Two of these stop a ball screw from turning the piston that it drives. They sit on opposite sides of the piston and slide in straight keyways of an aluminium barrel.

Heights are from the axis, lengths from the piston's front face.
- Piston: 46 long, with a slot 9.8 wide whose floor lies at 28. Grease comes out of the floor at length 28.5. Between 16 and 38 the floor is free for fixing.
- Rings that cross the slot and must stay untouched: guide bands of 62.9 outside at 3 to 9 and 38 to 44, and a magnet of 61 at 12 to 16.
- Barrel: bore 63; keyway 10.1 wide as extruded, top at 34.4.

The screw's torque is 11.1 N m in steady use and 14 at peak. Sliding speed is 100 mm/s, greased every 100 km. 900 a year.

At a radius of about 32.5, two blocks share 11.1 N m as 171 N each. The flank that reaches into the keyway is about 2.9 high, so I use the piston's whole 46 mm. Less the end chamfers and the notches below, that gives 124 mm² and 1.4 MPa, which greased acetal bears well at 100 mm/s, and it won't score the aluminium.

The block is milled from strip, 9.76 wide and 6 high. It stops 0.4 short of the keyway's top, so only its flanks work. Three notches in the sole bridge the bands and the magnet with 0.15 clear all round, and leave at least 2.4 mm of acetal above them.

Two M3 screws sit 10 apart, either side of a 1.5 grease hole at 28.5. Their heads are sunk 3.2, just below the surface. Sole, flanks and notches are cut in one set-up, which keeps the flanks square to the seat.

CAD program (build123d, mm):

```python
"""Guide block. It lies on z = 0; its y counts from the piston's front face."""

from build123d import *

LEAD_IN = 0.5  # chamfer on the upright corners at both ends
SLIP = 0.04  # play of the block in the piston's slot
CLEARANCE = {3: 3.4, 5: 5.5, 6: 6.6, 8: 9}  # ISO 273 medium
COUNTERBORE = {3: 6, 5: 9.5, 6: 11, 8: 14}
BORE_D = 63
PISTON_LENGTH = 46
BAND_W = 6
BAND_Z = (3, 38)
BAND_PLAY = 0.1
MAGNET_D = 61
MAGNET_W = 4
MAGNET_Z = 12
BLOCK_W, BLOCK_H, BLOCK_FLOOR, BRIDGE_PLAY = 9.8, 6, 28, 0.15
BLOCK_FEED_Z, BLOCK_FEED_D, BLOCK_SCREW_PITCH, BLOCK_SINK = 28.5, 1.5, 10, 3.2
BLOCK_SCREWS_Z = [BLOCK_FEED_Z + way * BLOCK_SCREW_PITCH / 2 for way in (-1, 1)]
BLOCK_BRIDGES = [(z + width / 2, width + 2 * BRIDGE_PLAY, d / 2 + BRIDGE_PLAY - BLOCK_FLOOR)
                 for d, z, width in ((BORE_D - BAND_PLAY, BAND_Z[0], BAND_W), (MAGNET_D, MAGNET_Z, MAGNET_W), (BORE_D - BAND_PLAY, BAND_Z[1], BAND_W))]


def discs(places, diameter, plane=Plane.XY):
    with BuildSketch(plane) as sketch:
        with Locations(*places):
            Circle(diameter / 2)
    return sketch.sketch


ON_FACE = (Align.CENTER, Align.CENTER, Align.MIN)

with BuildPart() as block:
    with BuildSketch() as outline:
        Rectangle(BLOCK_W - SLIP, PISTON_LENGTH, align=(Align.CENTER, Align.MIN))
        chamfer(outline.vertices(), LEAD_IN)
    extrude(amount=BLOCK_H)
    for y, width, height in BLOCK_BRIDGES:
        with Locations((0, y)):
            Box(BLOCK_W, width, height, align=ON_FACE, mode=Mode.SUBTRACT)
    with Locations(*[(0, y, BLOCK_H) for y in BLOCK_SCREWS_Z]):
        CounterBoreHole(CLEARANCE[3] / 2, COUNTERBORE[3] / 2, BLOCK_SINK)
    extrude(discs([(0, BLOCK_FEED_Z)], BLOCK_FEED_D), BLOCK_H, mode=Mode.SUBTRACT)

result = block.part
```
